- Purpose: soft upper stop for a robot's sprung drive wheel.
- Datum: top face of the aluminium axle block, which rises with the wheel. x points outboard from the block's inner edge, y runs along the robot from the axle.
- The block's top is 28 mm in x and 70 mm in y (±35).
- The steel chassis' flat underside is 13 mm above this face in mid-travel. The wheel may rise 10 mm before contact.
- The chassis ends at x = 26. Screw heads hang under it beyond y = ±37.
- Worst load: half of a full 65 kg robot on one wheel, 319 N.
- Spray from the floor may reach it.
- Needed: 2,000 a year.

Of the 13 mm above the block, 10 are travel, which leaves 3 mm for the rubber. It is a plain pad, die cut from natural rubber sheet and stuck to the block with tape. Nothing pulls on it, so it needs no screws.

At 20 x 50 mm it offers about 990 mm², so 319 N presses with 0.32 MPa. It lies from x = 2 to x = 22, so all of it meets the chassis and none hangs over the edge at 26. In length it ends at y = ±25, well clear of the screw heads. Corners of R3 keep the tape from lifting there first.

CAD program (OpenSCAD, mm):

```openscad
// Buffer pad, drawn about its own middle, which lies 12 outboard of the axle block's inner edge; z = 0 is the block's top face.

$fn = 96;

BELLY = 105;  // floor to the top of the chassis plate
SLAB = 4;
WHEEL_D = 150;
AXLE_Z = WHEEL_D / 2 - BELLY;
TRAVEL = 10;  // suspension, each way
BLOCK_TOP = 13;

// A centred rectangle with round corners, extruded.
module pad(size, height, radius) {
    linear_extrude(height)
        offset(r = radius)
            square([size[0] - 2 * radius, size[1] - 2 * radius], center = true);
}

pad([20, 50], -SLAB - TRAVEL - AXLE_Z - BLOCK_TOP, radius = 3);
```
